- Covers the seam inside the leading edge of a drone's right wing, next to the body. The lower skin is fitted first; this piece must then guide the upper one on.
- Positions: x forward, distance out from the aircraft's centreline.
- Skins 0.6 thick (in the nose 0.45 at the very front and 0.7 just behind it), meeting on the chord plane with a 0.18 gap.
- Leading edge outside at x 189 (100 out), 171 (250 out) and 154 (406 out), on a smooth curve.
- Outside of the nose above / below the chord plane: 6.8 / 4.2 at 2.3 behind the leading edge and 13.7 / 7.8 at 9.0 behind it (100 out); 5.9 / 3.6 at 2.2 and 11.9 / 6.8 at 8.6 (250 out); 5.4 / 3.3 at 2.1 and 10.9 / 6.2 at 8.3 (406 out).
- Rib faces close the space at 106.5 and 391.9 out. A rib between them, at 250, is cut back to about 7 mm behind the skin's nose.
- Head-on air pressure 245 Pa, and knocks in handling.
- 200 a year, outdoors, -20 to 60 °C.

The strip is a thin channel that fills the inside of the nose. Its lower limb is bonded to the lower skin. The upper limb stands up as a lead-in for the other skin, then laps it.

It is 0.9 mm thick and printed in ASA like the skins. Its outside lies 0.9 mm within the wing's surface. Over the limbs the skin takes about 0.7 mm of that and leaves 0.15 to 0.2 mm for glue; at the very front 0.45 mm is left. That is enough for the upper skin to slide on.

The rear edges lie on one straight line while the nose curves, so the channel is about 6 to 7 mm deep. That straight pair of edges is what it stands on in the printer, with supports. It covers 284 mm of span, with 0.5 mm free at each end, and passes in front of the middle rib in one piece.

CAD program (build123d, mm):

```python
"""Right root nose strip.

The origin lies on the chord plane at the inner end, level with the rear edges; x runs outward along them, y down and z ahead.
"""

from bisect import bisect
from functools import cache
from build123d import *

GLUE = 0.15  # bond line between a skin and what it holds
SEAM_STRIP, NOSE_STRIP = (16, 0.9), 7  # width and thickness of the strips that lap the seams inside; their depth in a nose
PLY, THICK_PLY = 3, 6
HALF_SPAN = 1250
ROOT_Y = 100
PLANFORM = ((100, 189, 1.17), (250, 171, 1.06), (406, 154, 1.01), (540, 137, 1), (700, 113, 1), (850, 86, 1), (1000, 49, 1),
            (1100, 12, 1), (1170, -24, 1), (1215, -58, 1), (1240, -88, 0.85), (1250, -112, 0.35))
TRAILING_X = (-135, -169)  # at root and tip
SKIN, EDGE = 0.6, 0.6  # skin of wing and tail; half thickness of the trailing edge
STATIONS = [(k / 12) ** 2 for k in range(13)]
UPPER = (0, 1.8, 3.6, 5.4, 7.1, 8.6, 9.7, 10.2, 10, 8.85, 6.6, 3.45, 0)
LOWER = (0, 1.1, 2.05, 2.75, 3.15, 3.25, 3.1, 2.78, 2.34, 1.84, 1.29, 0.67, 0)
ROOT_GAP = 0.5
ROOT_RIB_Y = ROOT_Y + ROOT_GAP + THICK_PLY / 2
BOOM_Y = 406
INSERT_SIZE = (12, 16)
BOOM_RIB = INSERT_SIZE[1] / 2 + 0.1 + THICK_PLY / 2
RIB_Y = {"Inner rib": 250, "Inboard boom rib": BOOM_Y - BOOM_RIB, "Outboard boom rib": BOOM_Y + BOOM_RIB,
         "Aileron rib": 545, "Servo rib": 720, "Outer rib": 950, "Tip rib": 1097}
NOSE_STRIPS = {"root": ("Root rib", "Inboard boom rib"), "middle": ("Outboard boom rib", "Servo rib"), "outer": ("Servo rib", "Outer rib"),
               "tip": ("Outer rib", "Tip rib")}


def between(points, u):
    """Straight interpolation in a table of (u, v) whose u rises."""
    k = min(max(bisect([p[0] for p in points], u), 1), len(points) - 1)
    (u0, v0), (u1, v1) = points[k - 1], points[k]
    return v0 + (v1 - v0) * (u - u0) / (u1 - u0)


def blend(rows, x):
    """The row at x, on fair curves that pass through the given rows and never overshoot them."""
    k = min(max(bisect([r[0] for r in rows], x) - 1, 0), len(rows) - 2)
    step = rows[k + 1][0] - rows[k][0]
    t = (x - rows[k][0]) / step

    def slope(i, column):
        p, q = ((rows[j + 1][column] - rows[j][column]) / (rows[j + 1][0] - rows[j][0]) for j in (max(i - 1, 0), min(i, len(rows) - 2)))
        return 2 * p * q / (p + q) if p * q > 0 else 0

    return [(1 + 2 * t) * (1 - t) ** 2 * rows[k][c] + t * (1 - t) ** 2 * step * slope(k, c)
            + t * t * (3 - 2 * t) * rows[k + 1][c] + t * t * (t - 1) * step * slope(k + 1, c) for c in range(1, len(rows[0]))]


def trailing(y):
    return between([(ROOT_Y, TRAILING_X[0]), (HALF_SPAN, TRAILING_X[1])], y)


def foil_side(nose, tail, table, fullness=1):
    """(x, z) from nose to trailing edge on one side of an aerofoil."""
    chord = nose - tail
    return [(nose - u * chord, t * chord * fullness / 100 + EDGE * u) for u, t in zip(STATIONS, table)]


def wing_side(y, table, wall=0):
    """One side of the wing's section at y, wall inside the skin, with heights counted away from the chord."""
    nose, fullness = blend(PLANFORM, y)
    return [(x, z - wall) for x, z in foil_side(nose - 0.7 * wall, trailing(y) + wall / 2, table, fullness)]


def foil_face(upper, lower, wall=0):
    """A whole aerofoil in the XY plane, wall inside the skin; an inner one ends where it is 1.2 thick."""
    line = [Vector(x, z) for x, z in upper[::-1]] + [Vector(x, -z) for x, z in lower[1:]]
    ways = [(line[min(k + 1, len(line) - 1)] - line[max(k - 1, 0)]).normalized() for k in range(len(line))]
    line = [p + Vector(way.Y, -way.X) * wall for p, way in zip(line, ways)]
    gaps = [line[0].Y - line[-1].Y, line[1].Y - line[-2].Y]
    share = max((2 * EDGE - gaps[0]) / (gaps[1] - gaps[0]), 0)
    ends = [line[0] + (line[1] - line[0]) * share, line[-1] + (line[-2] - line[-1]) * share]
    curve = Edge.make_spline(line[1:-1], parameters=list(range(len(line) - 2)))
    return Face(Wire([curve, *Wire.make_polygon([line[-2], ends[1], ends[0], line[1]], close=False).edges()]))


def wing_face(y, wall=0):
    return foil_face(wing_side(y, UPPER), wing_side(y, LOWER), wall)


def rib_faces(name):
    """y of a rib's inner and outer face."""
    y, thick = RIB_Y.get(name, ROOT_RIB_Y), THICK_PLY if "boom" in name or name == "Root rib" else PLY
    return y - thick / 2, y + thick / 2


def between_ribs(inner, outer):
    return rib_faces(inner)[1] + 0.5, rib_faces(outer)[0] - 0.5


def nose_line(name):
    """(y, x) at the ends of a nose strip's rear edge."""
    return [(y, blend(PLANFORM, y)[0] - SKIN - NOSE_STRIP) for y in between_ribs(*NOSE_STRIPS[name])]


def nose_place(name):
    (y0, x0), (y1, x1) = nose_line(name)
    return Plane((x0, y0, 0), (x1 - x0, y1 - y0, 0), (y1 - y0, x0 - x1, 0)).location


@cache
def nose_strip(name):
    """Bonded in the lower skin's nose, it guides the upper skin and laps their seam. z points ahead from its rear edges."""
    line, sections = nose_line(name), []
    for y in (line[0][0] + (line[1][0] - line[0][0]) * k / 7 for k in range(8)):
        with BuildSketch(Plane.XZ.offset(-y)) as section:
            add(wing_face(y, SKIN + 2 * GLUE))
            add(wing_face(y, SKIN + 2 * GLUE + SEAM_STRIP[1]), mode=Mode.SUBTRACT)
            split(bisect_by=Plane.YZ.offset(between(line, y)))
            box = section.sketch_local.bounding_box()
            with Locations(box.center()):
                Rectangle(30, box.size.Y - 0.6, mode=Mode.INTERSECT)  # blunts the edges
        sections.append(nose_place(name).inverse() * section.sketch)
    with BuildPart() as strip:
        loft(sections, ruled=True)
    return strip.part


piece = nose_strip("root")

with BuildPart() as right:
    mirror(piece, about=Plane.XZ)

result = right.part
```
